This part joins a servo motor to its machine and carries the front bearing. Datum: mounting face and shaft axis, z rearward, y up, angles from x toward y.

- Machine: 50 mm pilot bore; four M5 screws on a 70 circle at 45°.
- Shaft seal 15 × 32 × 7, from z −3 to 4.
- Bearing 6202 (35 outside, 11 wide) from z 5.5, fixed both ways.
- Stator body: 60 mm square with its corners recessed 11 mm each way, to leave room for the M5 screws; starts at z 8, bore 54. It has four M3 threads on a 62 circle from 59°, and a 2.5 mm pin standing out 2.5 mm on a 60 circle at 29°.
- The potted winding begins at z 20.5.

The bearing brings 269 N sideways and up to 120 N forward. Nothing may stand above the mounting face outside the pilot. The joint to the body must keep out hose water (IP65). We need 1,000 a year.

Seal, bearing, pilot and body must share one axis, so this is a turned part. It is sawn from square 6061 bar, turned on both sides, drilled, and milled at its corners, front edge and counterbores. At 1,000 a year a casting tool would save little, because every fit needs turning anyway.

The plate is 60 mm square and 8 thick. A web 1.5 mm thick, left between the seal bore and the bearing seat, takes the forward thrust. A circlip groove behind the bearing takes the rearward push. The seat sits in a 42 mm boss with 3.5 mm of wall, ending at z 20, half a millimetre short of the winding.

A spigot 6 mm long centres the body. Its groove leaves 1.15 mm for a 1.5 mm O-ring, a squeeze of 23%. The M3 heads, 3 mm high, sink into 3.1 mm counterbores. At 14° from the mounting holes these leave about 3.3 mm of metal between the two. Each is milled open to the plate's near side, 5.8 mm wide and to the same depth. Closed, they would leave only 0.5 mm there, and 0.2 mm at the chamfered front edge, which can break out as they are cut. The 5.5 mm heads still seat fully, 0.7 mm inside the plate's side. Water that gets in at the open side stays outside the O-ring.

CAD program (OpenSCAD, mm):

```openscad
// Flange.

$fn = 96;
TURNED_FN = 192;
eps = 0.01;

FRAME = 60;
FRAME_R = 4;
PILOT_D = 50;
PILOT_H = 3;
MOUNT_PCD = 70;
MOUNT_D = 5.5;
MOUNT_ANGLE = 45;
FLANGE_T = 8;
FRONT_PCD = 62;
FRONT_ANGLE = 59;
PIN_PCD = 60;
PIN_ANGLE = 29;  // one clocking pin at each end of the body
LEAD_IN = 0.5;
EDGE = 0.3;
M3_CLEAR = 3.4;
M3_BORE = 5.8;
M3_SINK = 3.1;
PIN_SLIP = 2.53;
PIN_CORE = 2.3;
PIN_DEPTH = 3.5;
PIN_DRILL = 4.5;
SPIGOT_L = 6;
SPIGOT_PLAY = 0.04;
GLAND_AT = 2;
GLAND_W = 2;
GLAND_DEPTH = 1.15;
SEAL_D = 32;
SEAL_W = 7;
SEAL_AT = -PILOT_H;
FRONT_BEARING = [15, 35, 11, 21.4];  // 6202: bore, outside, width, inner ring
RING_EDGE = 0.3;
H6 = 0.01;
FRONT_SEAT_D = FRONT_BEARING[1] + H6;
FRONT_BEARING_AT = 5.5;
FRONT_BEARING_END = FRONT_BEARING_AT + FRONT_BEARING[2];
FLANGE_WEB_D = 29;
BOSS_D = 42;
BOSS_END = 20;
BORE_GROOVE_D = 37;
BORE_GROOVE_W = 1.6;
STATOR_D = 54;

module bolt_circle(pcd, count, angle) {
    for (k = [0 : count - 1])
        rotate(angle + 360 * k / count)
            translate([pcd / 2, 0, 0])
                children();
}

// A hole through the plate.
module through(d) {
    translate([0, 0, -eps])
        cylinder(h = FLANGE_T + 2 * eps, d = d);
}

// A blind pin hole, down from z = 0.
module reamed(d) {
    translate([0, 0, -PIN_DEPTH])
        cylinder(h = PIN_DEPTH + eps, d = d);
    translate([0, 0, -PIN_DRILL])
        cylinder(h = PIN_DRILL + eps, d = PIN_CORE);
}

// Square plate with its lower edge chamfered.
module plate() {
    c = FRAME / 2 - FRAME_R;
    hull()
        for (x = [-c, c], y = [-c, c])
            translate([x, y, 0]) {
                cylinder(h = EDGE, r1 = FRAME_R - EDGE, r2 = FRAME_R);
                translate([0, 0, EDGE])
                    cylinder(h = FLANGE_T - EDGE, r = FRAME_R);
            }
}

// Pilot, spigot with its O-ring groove, and bearing boss.
module turned() {
    pilot = PILOT_D / 2;
    r = (STATOR_D - SPIGOT_PLAY) / 2;
    root = STATOR_D / 2 - GLAND_DEPTH;
    near = FLANGE_T + GLAND_AT;
    far = near + GLAND_W;
    tip = FLANGE_T + SPIGOT_L;
    boss = BOSS_D / 2;
    rotate_extrude($fn = TURNED_FN)
        polygon([
            [0, -PILOT_H], [pilot - LEAD_IN, -PILOT_H], [pilot, -PILOT_H + LEAD_IN],
            [pilot, FLANGE_T / 2], [r, FLANGE_T / 2],
            [r, near], [root, near], [root, far], [r, far],
            [r, tip - LEAD_IN], [r - LEAD_IN, tip],
            [boss, tip], [boss, BOSS_END - LEAD_IN], [boss - LEAD_IN, BOSS_END],
            [0, BOSS_END]
        ]);
}

// seal bore, web, bearing seat and circlip groove
module bore() {
    seal = SEAL_D / 2;
    web = FLANGE_WEB_D / 2;
    seat = FRONT_SEAT_D / 2;
    groove = BORE_GROOVE_D / 2;
    rotate_extrude($fn = TURNED_FN)
        polygon([
            [0, SEAL_AT - eps], [seal + RING_EDGE, SEAL_AT - eps],
            [seal + RING_EDGE, SEAL_AT], [seal, SEAL_AT + RING_EDGE],
            [seal, SEAL_AT + SEAL_W], [web, SEAL_AT + SEAL_W],
            [web, FRONT_BEARING_AT], [seat, FRONT_BEARING_AT],
            [seat, FRONT_BEARING_END], [groove, FRONT_BEARING_END],
            [groove, FRONT_BEARING_END + BORE_GROOVE_W], [seat, FRONT_BEARING_END + BORE_GROOVE_W],
            [seat, BOSS_END - LEAD_IN], [seat + LEAD_IN, BOSS_END],
            [seat + LEAD_IN, BOSS_END + eps], [0, BOSS_END + eps]
        ]);
}

// Screw head recess.
module head_recess() {
    // open to the plate's near side, where only 0.5 of wall would be left
    translate([0, 0, -eps])
        linear_extrude(height = M3_SINK + eps)
            rotate(90 - FRONT_ANGLE)
                hull() {
                    circle(d = M3_BORE);
                    translate([0, -M3_BORE / 2])
                        square(M3_BORE);
                }
}

difference() {
    union() {
        plate();
        turned();
    }
    bore();
    bolt_circle(MOUNT_PCD, 4, MOUNT_ANGLE)
        through(MOUNT_D);
    bolt_circle(FRONT_PCD, 4, FRONT_ANGLE) {
        through(M3_CLEAR);
        head_recess();
    }
    rotate(PIN_ANGLE)
        translate([PIN_PCD / 2, 0, FLANGE_T])
            reamed(PIN_SLIP);
}
```
